Between a band saw's front guide and the bow's nose the band runs open, and this guard must keep a 12 mm test finger off it from the operator's side and from above while the guide slides 63 mm. Counted from the guide rollers away from the cut, the guide head's near side, 18 mm from the band, has M3 threads at 19 and 27 mm, 11 mm above the band's middle, and ends at 31 mm; the guide's arm hangs in the way up to 44 mm, its near lower edge 29.7 mm above the band's middle; the nose's edge lies at most 123.5 mm off with the guide fully out, and is there 24 mm above the band's middle, square to the band wheel's slope; and with it fully back, a boss on the near wall inside the nose begins at 113.5 mm, its top 0.6 mm above the band's middle. In there the near wall is upright, 20.6 mm from the band, and the band wheel leans 45°, its rim reaching 9 mm above the band's middle, square to the slope; 2,000 are needed a year.

The guard has to disappear into the nose when the guide is drawn back, so its section follows what is inside. An upright leg runs 1.6 mm from the near wall. From it a roof leans at 45°, parallel to the wheel, and passes about 9 mm over its rim.

It carries no load beyond a touch, so 1 mm DC01 is enough, laser cut, bent once and powder coated.

- **Cover:** the leg ends 14 mm below the band's middle, 7.5 mm below the teeth. The roof is 39 mm long and reaches 9.6 mm past the band.
- **Length:** the leg ends at 112.5 mm and the roof at 116 mm. If both ended at 111 mm, up to 123.5 - 111 = 12.5 mm would stay open to the nose with the guide fully out. The nose's edge also lies 4.6 mm higher than the roof, so a tilted finger would find √(12.5² + 4.6²) = 13.3 mm: a 12 mm finger would pass, with 1.3 mm to spare. At 112.5 mm the leg leaves 11 mm at the nose and, with the guide back, 1 mm to the boss. The roof begins 8 mm above the band's middle and so passes over the boss; it leaves 7.5 mm at the nose, or √(7.5² + 4.6²) = 8.8 mm for a tilted finger. Before its screws are tightened, the guard is pushed toward the nose as far as its slot goes: 2 mm nearer the cut, where the roof meets the arm, the leg would leave 13 mm. The test finger must prove this on the castings.
- **Start:** the roof begins at 46 mm, 2 mm past the arm. Only a flat ear runs on to the head, where one slot takes both M3 screws. The ear rises to 20 mm above the band's middle, which leaves 29.7 - 20 = 9.7 mm under the arm. With its top at 15 mm, 29.7 - 15 = 14.7 mm would stay open there, and 46 - 31 = 15 mm between head and roof, and a 12 mm finger that points down over the ear would reach the band's back.

CAD program (OpenSCAD, mm):

```openscad
// Front shield. Its top leans back over the band; it slides into the bow's nose.
// x runs from the guide rollers toward the cut, so the shield lies at negative x;
// y runs from the band away from the operator, and z up from the band's middle.

$fn = 96;

LEAN = 45;
HEAD_HALF = 18;
SHIELD_T = 1;
SHIELD_SCREWS = [[-27, 11], [-19, 11]];
CLEAR_3 = 3.4;  // clearance hole for M3
eps = 0.01;

function polar(r, angle) = r * [cos(angle), sin(angle)];

// A shape round two circles on the x axis and their tangents.
module two_rounds(r0, r1, span) {
    hull() {
        circle(r0);
        translate([span, 0]) circle(r1);
    }
}

// Extrudes a shape in y and z along x.
module prism_along_x(xs) {
    translate([xs[0], 0, 0])
        rotate([90, 0, 90])
            linear_extrude(xs[1] - xs[0]) children();
}

// Extrudes a shape in x and z along y.
module side_prism(ys) {
    translate([0, ys[1], 0])
        rotate([90, 0, 0])
            linear_extrude(ys[1] - ys[0]) children();
}

t = SHIELD_T;
y = -HEAD_HALF;
hem = -14;
bend = 8;
leg_end = -112.5;  // short of the boss inside the nose
roof_end = -116;   // over that boss
ear_top = 20;      // keeps a finger from passing under the guide's arm
lean = polar(39, LEAN);
tip = [y, bend] + lean;
across = polar(t, LEAN + 90);

// Both faces of the bend turn about one centre.
bend_centre = [y + t, bend - t * tan(45 - LEAN / 2)];
bend_steps = 12;

module section() {
    polygon(concat(
        [[y, hem]],
        [for (i = [0 : bend_steps])
            bend_centre + polar(t, 180 - (90 - LEAN) * i / bend_steps)],
        [tip, tip + across],
        [for (i = [bend_steps : -1 : 0])
            bend_centre + polar(2 * t, 180 - (90 - LEAN) * i / bend_steps)],
        [[y - t, hem]]
    ));
}

// Screw plate (the ear), with a tab that joins it to the leg.
module plate() {
    offset(r = 2) offset(delta = -2)
        translate([-43, hem]) square([28, ear_top - hem]);
    translate([-46 - eps, hem]) square([5 + eps, 5 - hem]);
}

module shield() {
    difference() {
        union() {
            prism_along_x([roof_end, -46]) section();
            side_prism([y - t, y]) plate();
        }
        side_prism([y - t - eps, y + eps])
            translate(SHIELD_SCREWS[1])
                rotate(180)
                    two_rounds(CLEAR_3 / 2, CLEAR_3 / 2, 18);
        // Below the bend, the leg is cut back from the roof's end.
        side_prism([y - t - eps, y + eps])
            translate([roof_end - eps, hem - eps])
                square([leg_end - roof_end + eps, bend - t - hem + eps]);
    }
}

shield();
```
